- Iron of a squirrel-cage rotor for a two-speed hoist motor, 1.5 kW at about 1,365 rpm. It must start smoothly under full load, 8.5 N m.
- Datum: motor axis and the stator's front face.
- Stator: bore 88 mm, 95 mm long, 48 slots. Its sheets are stamped in the same works, and the discs from their bores are to be had.
- Shaft: 28.04 mm across, pressed in; up to 12 N m.
- Cage: aluminium alloy, cast straight into this part. Its end rings lie against both end faces, between radii of 28 and 43.4 mm, and its bars must join them. The alloy is resistive, so the bars need a large section.
- 3,000 a year.

The sheets come from the discs that the stator's bore leaves, so the rotor costs little extra steel. They are stamped, stacked to 95 mm and interlocked. The outside is 87.4 mm, for an air gap of 0.3 mm. It is ground only after the cage is cast and the shaft is in.

There are 58 slots. With 48, rotor and stator teeth would line up all round and could lock at standstill. The stack is also twisted by one slot pitch, 6.2°, so each bar passes a stator tooth gradually.

The slots are deep, to give each bar about 27 mm². They taper from 2.4 to 1.5 mm toward the axis because the pitch shrinks too: a slot 2.4 mm wide all the way would leave teeth of only 0.8 mm at the root, where the taper leaves 1.7. Their roots stay outside the rings' 28 mm inner radius, so every bar joins both rings over almost its full depth. A 1 mm mouth at the rim avoids an iron bridge, which would leak flux past the bar and cost starting torque.

CAD program (CadQuery, mm):

```python
"""Rotor core. Z runs forward along the motor's axis; the stator's front face, the brief's datum, lies at Z = -92."""

from math import sqrt
import cadquery as cq

STATOR_BORE = 88
AIR_GAP = 0.3
CORE_FRONT = -92
CORE_BACK = -187
ROTOR_D = STATOR_BORE - 2 * AIR_GAP
ROTOR_BORE = 28
BARS, BAR_ENDS, BAR_MOUTH = 58, [(29.9, 1.5), (41.9, 2.4)], 1  # radius and width at a bar's root and head
SKEW = 360 / BARS


def rotor_slots(stock=0):
    """Deep, tapered and half open. It turns by one bar's pitch along the core."""
    (root, narrow), (head, wide) = BAR_ENDS
    mouth, rim = BAR_MOUTH / 2, ROTOR_D / 2 + stock
    neck, lip = head + sqrt((wide / 2) ** 2 - mouth ** 2), sqrt(rim ** 2 - mouth ** 2)
    one = (
        cq.Workplane("XY", origin=(0, 0, CORE_BACK))
        .moveTo(root, -narrow / 2)
        .threePointArc((root - narrow / 2, 0), (root, narrow / 2))
        .lineTo(head, wide / 2)
        .radiusArc((neck, mouth), wide / 2)
        .lineTo(lip, mouth)
        .threePointArc((rim, 0), (lip, -mouth))
        .lineTo(neck, -mouth)
        .radiusArc((head, -wide / 2), wide / 2)
        .close()
        .twistExtrude(CORE_FRONT - CORE_BACK, SKEW, combine=False)
        .val()
    )
    return cq.Workplane("XY").polarArray(0, 0, 360, BARS).eachpoint(lambda loc: one.moved(loc))


result = (
    cq.Workplane("XY", origin=(0, 0, CORE_BACK))
    .circle(ROTOR_D / 2)
    .circle(ROTOR_BORE / 2)
    .extrude(CORE_FRONT - CORE_BACK)
    .cut(rotor_slots(1))
)
```
